We need 400 treads a year for the driven wheels of an indoor robot that runs on sealed concrete at 1.5 m/s, seven hours at a stretch, and often turns on the spot. The axle is 75 mm above the floor. Each tread sits on an aluminium hub whose rim, measured about its mid-width, is 134 mm in diameter and 44 mm wide, with a central rib 138 mm across and 16 mm wide. Sixteen drilled pits, 5 mm in diameter and 3 mm deep, are spaced round the rib. A wheel carries up to 315 N, drives with 18 N m at its peak and scrubs sideways with about 190 N. The frame begins 26 mm inboard of mid-width.

Turning on the spot wears a tread and tries to peel it off, so it is TPU, moulded straight onto the hub and locked by shape. It fills the sixteen pits: 18 N m at 69 mm radius is 261 N, spread over 314 mm² of pegs, or 0.8 MPa in shear. The rib's flanks take the 190 N of side scrub at about 0.2 MPa.

The tread is 40 mm wide on a 44 mm rim. The 2 mm left bare at each side are the lands by which the mould centres the hub, so the tread runs true without turning.

At mid-width it is 150 mm across and 6 mm thick over the rib; beside the rib it is nearly 8 mm thick. From mid-width the crown falls by 1.5 mm in radius to each side. That lets the two mould halves, which part at mid-width, draw off, and it keeps contact near the middle of the tread during a turn. The shoulders are rounded by 2 mm.

The model, in CadQuery:

```python
"""Tyre. Crowned from the parting at mid-width; it takes the shape of the hub's rib and pits.

z runs outward along the axle from the rim's inboard edge, so mid-width lies at z = 22.
"""

import cadquery as cq

LEAD_IN = 0.5

WHEEL_D, TYRE_W, TYRE_T = 150, 40, 8
HUB_LAND = 2  # the rim's bare lands centre the hub in the tyre's mould
HUB_W = TYRE_W + 2 * HUB_LAND
HUB_RIB, HUB_PITS, HUB_PIT = (138, 16), 16, (5, 3)  # a rib keys the tyre against side scrub, and pits in it against the torque
HUB_D = WHEEL_D - 2 * TYRE_T

low, high = HUB_LAND, HUB_LAND + TYRE_W
flank = (HUB_W - HUB_RIB[1]) / 2
rib_r = HUB_RIB[0] / 2

half = (
    cq.Sketch()
    .arc((WHEEL_D / 2 - 1.5, low), (WHEEL_D / 2, HUB_W / 2), (WHEEL_D / 2 - 1.5, high))
    .segment((HUB_D / 2, high))
    .segment((HUB_D / 2, HUB_W - flank))
    .segment((rib_r - LEAD_IN, HUB_W - flank))
    .segment((rib_r, HUB_W - flank - LEAD_IN))
    .segment((rib_r, flank + LEAD_IN))
    .segment((rib_r - LEAD_IN, flank))
    .segment((HUB_D / 2, flank))
    .segment((HUB_D / 2, low))
    .close()
    .assemble()
    .vertices(">X")
    .fillet(2)
)
tyre = cq.Workplane("XZ").placeSketch(half).revolve(360, (0, 0, 0), (0, 1, 0))

# one peg per pit, with the pit's drill point, rooted 1 mm into the tyre
pit_end = rib_r - HUB_PIT[1]
peg = (
    cq.Workplane("XY", origin=(0, 0, HUB_W / 2))
    .polyline([
        (pit_end - 0.3 * HUB_PIT[0], 0),
        (pit_end, HUB_PIT[0] / 2),
        (rib_r + 1, HUB_PIT[0] / 2),
        (rib_r + 1, 0),
    ])
    .close()
    .revolve(360, (0, 0, 0), (1, 0, 0))
)
for k in range(HUB_PITS):
    tyre = tyre.union(peg.rotate((0, 0, 0), (0, 0, 1), (k + 0.5) * 360 / HUB_PITS))

result = tyre
```
